A plug-in power unit of up to 25 kg slides into a rack. Its front plate closes the bay, lets in cooling air and stops the unit at full depth.

Datum: x from the centre line, z from the underside of the unit's box, in mm.

- Rack: plate 482.6 wide, M6 screws at x ±232.5, z 36.1 and 93.25. The bay runs from z -2 to 131.35, with like plates above and below.
- Two fans behind, 120 square, at x ±92, z 63; screw places 52.5 from the centre both ways, screws 5.5.
- Handles: M5 screws at x ±205, z 20 and 108, which also pass tabs of the box behind. Pull: 250 N.
- Snap-in parts at x -180: switch 20 (z 88), lamp 8 (z 58), button 22 (z 26). All grip a 2 mm sheet.
- No 12 mm finger may reach the fans.

Nine a cabinet, 9,000 a year.

The snap-in parts set the thickness: a flat 2 mm plate of DC01 steel, with no folds. It is 132.55 mm high, which leaves 0.8 mm between neighbouring plates. Its ends reach past the box and land on the rack's flanges, so the plate is the unit's stop.

Air enters through 36 slots, 8 x 52 mm, in two rows of nine before each fan. A finger can't pass 8 mm. The webs between slots are 2.5 mm, wider than the sheet is thick, so they stay flat under the punch, and one tool makes every slot.

Each fan gets two screws on a diagonal, which keep it from turning. Handle and fan holes are all 6 mm, again for one tool. The handles' screws clamp the plate against the box's tabs, so a pull goes straight into the box. Punching and powder coating finish it. On the back, a disc of 16 mm round each handle hole is masked from the powder. There bare steel meets the box's tabs, so the plate is earthed with the box, which is earthed through its plug.

The model, in FreeCAD:

```python
"""Module face."""

import FreeCAD as App
import Part
from FreeCAD import Vector

SHELF_T = 2
U, RACK_W, RACK_X = 44.45, 482.6, 232.5
BAY = 3 * U
BAY_HOLES = (38.1, 95.25)
FACE_T = 2
FACE_GAP = 0.4
HANDLE_X = 205
HANDLE_Z = 64
HANDLE_SPAN = 88
HANDLE_HOLES = [(x, HANDLE_Z + z * HANDLE_SPAN / 2) for x in (-HANDLE_X, HANDLE_X) for z in (-1, 1)]
READY_AT, STATUS_AT = (-180, 88), (-180, 58)
BUTTON_AT = (-180, 26)
BUTTON_D = 22
DUCT_X = (-92, 92)
FAN_Z = 63
FAN_HOLE = 52.5
FAN_SCREWS = [(x + s * FAN_HOLE, FAN_Z + s * FAN_HOLE) for x in DUCT_X for s in (-1, 1)]


def row(count, pitch):
    return [pitch * (i - (count - 1) / 2) for i in range(count)]


def plate(x, z, width, height):
    return Part.makeBox(width, FACE_T, height, Vector(x - width / 2, -FACE_T, z - height / 2))


def drill(x, z, diameter):
    return Part.makeCylinder(diameter / 2, FACE_T, Vector(x, 0, z), Vector(0, -1, 0))


def rack_face(bottom, top, screws):
    face = plate(0, (bottom + top) / 2, RACK_W, top - bottom - 2 * FACE_GAP)
    return face.cut([drill(x, z, 7.5) for x in (-RACK_X, RACK_X) for z in screws])


face = rack_face(-SHELF_T, BAY - SHELF_T, [z - SHELF_T for z in BAY_HOLES])
cuts = [plate(c + x, FAN_Z + z, 8, 52) for c in DUCT_X for x in row(9, 10.5) for z in (-28, 28)]
cuts += [drill(x, z, 6) for x, z in HANDLE_HOLES + FAN_SCREWS]
cuts.append(drill(*READY_AT, 20.2))
cuts.append(drill(*STATUS_AT, 8.2))
cuts.append(drill(*BUTTON_AT, BUTTON_D + 0.3))

result = face.cut(cuts)
Part.show(result)
```
